A welding robot's lower arm links the shoulder's gear unit to the elbow's, and 800 are needed a year. Take the shoulder axis, at the face of its turning output, as the datum. That output has a Ø118 mm spigot, eight M10 threads on Ø92 mm and a Ø6 mm pin hole on the same circle. The elbow's output looks the same way, 590 mm higher and 11 mm further outboard, with a Ø96 mm spigot, eight M8 threads on Ø78 mm and a like pin hole. Its fixed case, Ø113 mm, ends 5 mm behind that face, and the case's screw heads 15 mm behind it. Both units are open to their grease in the middle of the face, and the arm must close them and let old grease out. Two cables, 11 and 9 mm thick, enter at the middle of the lower hub from outboard, run hidden, and leave at the upper one; a fitter must reach them halfway. The arm also takes three M6 clamps for the welding cable and the pins of the gauges that zero both joints, and buffers strike its front and back edges at the ends of their travel. The drives give up to 1,029 N m at the shoulder and 612 N m at the elbow. Every kilogram here loads the shoulder.

Low weight, a hidden cable way and two hubs on one side call for a hollow casting. A356 is sand-cast flat round one long core, then machined from both sides.

- **Section:** a closed box with 7.5 mm walls. Where it is slimmest, 77 x 53 mm, its modulus is about 28,000 mm³, so 1,029 N m gives 37 MPa.
- **Hubs:** webs of 15 and 12 mm lie on the outputs, with H7 pilots to centre them and a seat for one pin to clock each. A recess for an O-ring closes the grease in, and an M10 x 1 thread in the middle lets it out.
- **Pockets:** Ø112 and Ø94 mm, open outboard, so the screws can be reached and the cables can turn into the arm.
- **Hatch:** a window of about 150 x 30 mm in the outboard face. It lies at mid-depth, where bending stress is least.

The waist lies 20 to 30 mm forward of the line between the axes.

The model, in CadQuery:

```python
"""Lower arm.

The origin lies on the shoulder axis in the robot's middle, 27 mm inboard of the output's face that the brief takes as datum.
z runs up the arm, -y is forward and -x is outboard, to the robot's right.
"""

import math
import cadquery as cq


class Sizes:
    def __init__(self, **sizes):
        for name, size in sizes.items():
            setattr(self, name, size)


ARM = 590
STOCK, DRAFT = 2.5, 1.5  # on the machined faces of castings; degrees
LEAD = 0.5
PITCH = {4: 0.7, 6: 1}
CLEAR = {8: 9, 10: 11}
CORD = 2
CORD_SEAT = 1.6
FACE_RING = 60
GREASE = Sizes(d=10)  # M10 x 1 nipples and plugs; inlet and outlet lie on opposite sides of each set of gears
ZERO = Sizes(d=4, deep=5)  # each joint has a pair of reamed holes that line up at its zero, for a gauge with two pins; but for J2
J2_RV = Sizes(body=136, carrier=118, face=42, out_pcd=92, out_n=8, out_start=22.5, out_screw=10)
J3_RV = Sizes(body=113, carrier=96, face=38, out_pcd=78, out_n=8, out_start=22.5, out_screw=8)
DOWEL = Sizes(d=6, long=14, stands=6)
J2_SEAT_X = 15
ARM_MID, ARM_WALL = 56, 7.5  # the parting lies this far to the right of the robot's middle
ARM_ROWS = [(-84, -84, 84, 29, 77, 6), (20, -85, 80, 29, 77, 6), (110, -77, 42, 27, 80, 4.5), (235, -76, 13, 27, 84, 4), (340, -70, 11, 29, 85, 4),
            (450, -58, 19, 33, 86, 4), (530, -58, 48, 38, 87, 4.5), (578, -67, 66, 40, 87, 6), (658, -68, 68, 40, 87, 6)]
LOWER_HUB = Sizes(s=0, rv=J2_RV, seat=J2_SEAT_X, recess=3, skirt=0, boss=140, web=15, pocket=112, pcd=124)
UPPER_HUB = Sizes(s=ARM, rv=J3_RV, seat=0, recess=3, skirt=11, boss=124, web=12, pocket=94, pcd=105)
PAD_X = 89
HATCH = Sizes(s=300, y=-31, long=120, r=26, window=15, screws=[(a, b) for a in (-20.5, 20.5) for b in (-50, 50)])
ARM_ZERO = Sizes(x=-26, y=-25, s=112, w=16, pitch=20)  # the pad for the gauge that zeroes J2, the shoulder, with the arm upright
ARM_BOSSES = Sizes(d=20, screw=6, deep=8, inner=(-30, 9, 475), outer=[(-PAD_X, -22, 140), (-PAD_X, -19, 460)])  # for the welding cable's clamps
WAYS = {"+X": (1, 0, 0), "-X": (-1, 0, 0), "+Y": (0, 1, 0)}


def facing(way, x=0, y=0, z=0):
    """A frame at (x, y, z) whose z looks that way. Its x is the link's y if it looks along x, else the link's x."""
    return cq.Location(cq.Plane((x, y, z), (0, 1, 0) if way[1] == "X" else (1, 0, 0), WAYS[way]))


def up(z):
    return cq.Location((0, 0, z))


def polar(r, angle):
    return r * math.cos(math.radians(angle)), r * math.sin(math.radians(angle))


def ring(pcd, n, start=0):
    return [polar(pcd / 2, start + 360 * k / n) for k in range(n)]


def turned(profile, at=cq.Location()):
    """A profile of (radius, height) swept round the frame's z."""
    return cq.Workplane("XZ").polyline(profile).close().revolve(360, (0, 0, 0), (0, 1, 0)).val().moved(at)


def disc(d, z0, z1, at=cq.Location(), draft=0.0):
    """A round body from z0 to z1 that narrows toward z1 by its draft."""
    return turned([(0, z0), (d / 2, z0), (d / 2 - abs(z1 - z0) * math.tan(math.radians(draft)), z1), (0, z1)], at)


def block(w, h, height, at, r=0.0):
    body = cq.Workplane("XY").box(w, h, height, centered=(True, True, False))
    if r:
        body = body.edges("|Z").fillet(r)
    return body.val().moved(at)


def slot(pitch, r, z0, z1, at, draft, angle=0):
    """A body with round ends, their centres a pitch apart, that narrows toward z1 by its draft."""
    return cq.Workplane("XY", origin=(0, 0, z0)).slot2D(pitch + 2 * r, 2 * r, angle).extrude(z1 - z0, taper=draft).val().moved(at)


def section(x, y0, y1, z0, z1, n, mid, slope):
    """A link's outline across X. n: 2 is an ellipse, 6 nearly square. Both halves lean in from mid by slope, the draft."""
    y, half, edges = (y0 + y1) / 2, (y1 - y0) / 2, []
    for high in (z1 - mid, z0 - mid):
        lean = min(slope * abs(high), 0.6 * half)
        turns = [k * math.pi / 400 for k in range(401)]
        rise = [abs(math.sin(t)) ** (2 / n) if 0 < k < 400 else 0 for k, t in enumerate(turns)]
        fine = [cq.Vector(x, y + (half - lean * r) * math.copysign(abs(math.cos(t)) ** (2 / n), math.cos(t)), mid + high * r) for t, r in zip(turns, rise)]
        run = [0]
        for a, b in zip(fine, fine[1:]):
            run.append(run[-1] + (b - a).Length)
        points, i = [fine[0]], 0
        for k in range(1, 12):
            s = run[-1] * k / 12
            while run[i + 1] <= s:
                i += 1
            points.append(fine[i] + (fine[i + 1] - fine[i]) * ((s - run[i]) / (run[i + 1] - run[i])))
        points.append(fine[-1])
        ways = [cq.Vector(0, -lean, way * high).normalized() * (run[-1] / 12) for way in (1, -1)]
        edges.append(cq.Edge.makeSpline(points, tangents=ways, parameters=[float(k) for k in range(13)], scale=False))
    return cq.Wire.assembleEdges(edges)


def barrel(row, depth):
    """Rows that close a link's end as a barrel about Z."""
    x, y0, y1, z0, z1, n, mid = row
    y, shares = (y0 + y1) / 2, (0.12, 0.2, 0.3, 0.4, 0.5, 0.6, 0.7, 0.8, 0.87, 0.93, 0.97, 0.99, 1)
    return [(x + depth * (1 - math.sqrt(1 - f * f)), y + (y0 - y) * f, y + (y1 - y) * f, *(mid + (z - mid) * (1 - (1 - f) ** 4 * 0.5) for z in (z0, z1)), n, mid) for f in shares]


def even(rows):
    """Rows at even steps, on curves that pass through the given ones and never overshoot them."""
    steps = [math.hypot(b[0] - a[0], max(abs(v - u) for u, v in zip(a[1:5], b[1:5]))) for a, b in zip(rows, rows[1:])]
    rates = [[(v - u) / h for u, v in zip(a, b)] for a, b, h in zip(rows, rows[1:], steps)]
    slopes = [rates[0], *([2 * p * q / (p + q) if p * q > 0 else 0 for p, q in zip(a, b)] for a, b in zip(rates, rates[1:])), rates[-1]]
    out, count = [], min(max(round(sum(steps) / 15), 16), 44)
    for i in range(count):
        s, k = i * sum(steps) / (count - 1), 0
        while k < len(steps) - 1 and s > steps[k]:
            s, k = s - steps[k], k + 1
        t, h = s / steps[k], steps[k]
        out.append([(1 + 2 * t) * (1 - t) ** 2 * a + t * (1 - t) ** 2 * h * p + t * t * (3 - 2 * t) * b + t * t * (t - 1) * h * q for a, b, p, q in zip(rows[k], rows[k + 1], slopes[k], slopes[k + 1])])
    return out


def lofted(rows, at, wall=0.0, ends=None):
    """A smooth solid through rows (x, y0, y1, z0, z1, n, mid); with wall, the room inside it. ends: the radii of the barrels that close it."""
    rows = [(r[0], r[1] + wall, r[2] - wall, r[3] + wall, r[4] - wall, *r[5:]) for r in rows]
    rows = even([*barrel(rows[0], ends[0]), *rows[1:-1], *barrel(rows[-1], -ends[1])[::-1]] if ends else rows)
    near = [(rows[max(k - 1, 0)], rows[min(k + 1, len(rows) - 1)]) for k in range(len(rows))]
    steep = [min(math.hypot(1, max(abs(b[1] - a[1]), abs(b[2] - a[2])) / (b[0] - a[0])), 4) for a, b in near]
    return cq.Solid.makeLoft([section(*r, math.tan(math.radians(DRAFT)) * s).moved(at) for r, s in zip(rows, steep)])


def flat(at, size):
    """A faced patch: a disc of diameter size, or a rectangle (w, h, corner radius)."""
    if isinstance(size, tuple):
        return block(*size[:2], STOCK + 1, at, size[2])
    return disc(size, 0, STOCK + 1, at)


def bore(at, steps, fits=(), stock=0):
    """Steps of (diameter, depth), each narrower than the last. fits: the diameters held to H7, each with a lead-in."""
    top = stock + 0.1
    points = [(0, top)]
    for k, (d, depth) in enumerate(steps):
        if d in fits:
            mouth = top if k else 0
            if not k:
                points.append((d / 2 + LEAD, top))
            points += [(d / 2 + LEAD, mouth), (d / 2, mouth - LEAD)]
        else:
            points.append((d / 2, top))
        top = -depth
        points.append((d / 2, top))
    return turned([*points, (0, top)], at)


def holes(at, spots, d, depth, pitch=0, through=True, stock=0, jig=False):
    """Drilled holes; tapped if they have a pitch, else reamed if blind. stock: metal that may stand above the frame; jig: reamed as deep as drilled."""
    r, top = d / 2, stock + 0.1
    if through:
        foot = [(r, -depth - 0.1), (0, -depth - 0.1)]
    else:
        drill = d - (pitch or 0.2)
        drilled = depth + (3 * pitch or 1)
        ledge = [(r, -drilled)] if jig else [(r, -depth), (drill / 2, -depth), (drill / 2, -drilled)]
        foot = [*ledge, (0, -drilled - drill / 2 * math.tan(math.radians(20)))]
    hole = turned([(0, top), (r, top), *foot])
    return [hole.moved(at * cq.Location((x, y, 0))) for x, y in spots]


def tapped(at, spots, d, depth, through=False):
    return holes(at, spots, d, depth, PITCH[d], through)


def zero_hole(at, spots=((0, 0),), stock=1, jig=False):
    return holes(at, spots, ZERO.d, ZERO.deep, through=False, stock=stock, jig=jig)


def dowel_seats(at, spots, dowel=DOWEL):
    """In the piece that the dowels are pressed into."""
    return holes(at, spots, dowel.d, dowel.long - dowel.stands, through=False)


def carrier_holes(rv):
    return ring(rv.out_pcd, rv.out_n, rv.out_start)


def carrier_dowel(rv):
    return [(-rv.out_pcd / 2, 0)]


ARM_PLANE = cq.Location(cq.Plane((0, 0, 0), (0, 0, 1), (-1, 0, 0)))
HATCH_AT = facing("-X", -PAD_X, HATCH.y, HATCH.s)
ARM_ZERO_AT = facing("+X", ARM_ZERO.x, ARM_ZERO.y, ARM_ZERO.s)
ARM_BOSSES_AT = [facing("+X", *ARM_BOSSES.inner), facing("-X", *ARM_BOSSES.outer[0]), facing("-X", *ARM_BOSSES.outer[1])]


def hub_frames(hub):
    """The face that lies on the reducer's carrier, the seat of the screws, and the face under the cap."""
    x = hub.seat - hub.rv.face
    return facing("+X", x, 0, hub.s), facing("-X", x - hub.web, 0, hub.s), facing("-X", -PAD_X, 0, hub.s)


def hub_cuts(hub):
    on_carrier, seat, outer = hub_frames(hub)
    high, skirt = hub.recess + hub.skirt, [(hub.rv.body + 2, hub.skirt)] if hub.skirt else []
    return [
        flat(on_carrier * up(high), hub.boss + 4),
        # carrier pilot
        bore(on_carrier * up(high), [*skirt, (hub.rv.carrier, high), (FACE_RING + 2 * CORD, high + CORD_SEAT)], (hub.rv.carrier,), stock=STOCK),
        # carrier screws and dowel
        *holes(on_carrier, carrier_holes(hub.rv), CLEAR[hub.rv.out_screw], hub.web),
        *dowel_seats(on_carrier, carrier_dowel(hub.rv)),
        # cap seat and screw seats
        flat(outer, hub.boss + 4),
        flat(seat, hub.pocket - 1),
        # grease outlet
        *holes(seat, [(0, 0)], GREASE.d, hub.web - CORD_SEAT),
        # cap screws
        *tapped(outer, ring(hub.pcd, 4, 45), 4, 9),
    ]


def lower_arm_cuts():
    cuts = [*hub_cuts(LOWER_HUB), *hub_cuts(UPPER_HUB)]
    # hatch seat and screws
    cuts.append(flat(HATCH_AT, (2 * HATCH.r + 4, HATCH.long + 2 * HATCH.r + 4, 0)))
    cuts += tapped(HATCH_AT, HATCH.screws, 4, 14, True)
    # zeroing pad, J2 zero and J3 zero
    cuts.append(flat(ARM_ZERO_AT, (ARM_ZERO.pitch + ARM_ZERO.w + 12, ARM_ZERO.w + 12, 10)))
    cuts += zero_hole(ARM_ZERO_AT, [(way * ARM_ZERO.pitch / 2, 0) for way in (1, -1)], 0)
    cuts += zero_hole(facing("+Y", -ARM_MID, ARM_ROWS[-1][2] - 1, ARM), jig=True)
    # clamp seats and threads
    for at in ARM_BOSSES_AT:
        cuts.append(flat(at, ARM_BOSSES.d + 2))
        cuts += tapped(at, [(0, 0)], ARM_BOSSES.screw, ARM_BOSSES.deep)
    return cuts


def lower_arm_outside():
    arm = cq.Workplane(obj=lofted([(*row, ARM_MID) for row in ARM_ROWS], ARM_PLANE, ends=(ARM_ROWS[0][2], ARM_ROWS[-1][2])))
    for hub in (LOWER_HUB, UPPER_HUB):
        on_carrier, _, outer = hub_frames(hub)
        arm = arm.union(disc(hub.boss + 1, -14, hub.recess + hub.skirt + STOCK, on_carrier, DRAFT))
        arm = arm.union(disc(hub.boss + 1, -22, STOCK, outer, DRAFT))
    arm = arm.union(slot(HATCH.long, HATCH.r + 1, -14, STOCK, HATCH_AT, DRAFT, 90))
    arm = arm.union(slot(ARM_ZERO.pitch, ARM_ZERO.w / 2 + 0.5, -6, STOCK, ARM_ZERO_AT, 3))
    for at in ARM_BOSSES_AT:
        arm = arm.union(disc(ARM_BOSSES.d + 1, -16, STOCK, at, 3))
    return arm


def lower_arm_rooms():
    """The cable way from hub to hub, the two screw pockets and the hatch."""
    rows = [(36, -80, 66, 29, 77, 5), *ARM_ROWS[2:-3], (530, -58, 42, 38, 87, 4.5), (560, -58, 48, 39, 87, 5)]
    rooms = cq.Workplane(obj=lofted([(*row, ARM_MID) for row in rows], ARM_PLANE, ARM_WALL))
    for hub in (LOWER_HUB, UPPER_HUB):
        _, seat, outer = hub_frames(hub)
        rooms = rooms.cut(disc(hub.boss - 4, -30, -0.5, seat))
        top = PAD_X + hub.seat - hub.rv.face - hub.web + 25
        rooms = rooms.union(turned([(0, STOCK), (hub.pocket / 2 - 3, STOCK), (hub.pocket / 2 - 2, -1), (hub.pocket / 2, -1), (hub.pocket / 2, top - 23), (hub.pocket / 2 - 1, top), (0, top)], seat))
        rooms = rooms.cut(disc(hub.pocket - 4, -2, 0, seat))
        for x, y in ring(hub.pcd, 4, 45):
            rooms = rooms.cut(disc(10, -15, 0, outer * cq.Location((x, y, 0))))
    for at in ARM_BOSSES_AT:
        rooms = rooms.cut(disc(ARM_BOSSES.d - 4, -16, 0, at))
    return rooms.union(slot(HATCH.long, HATCH.window, -20, 25, HATCH_AT, 0.5, 90))


def make_lower_arm():
    arm = lower_arm_outside().cut(lower_arm_rooms())
    return cq.Workplane(obj=arm.val().cut(*lower_arm_cuts()).clean())


result = make_lower_arm()
```
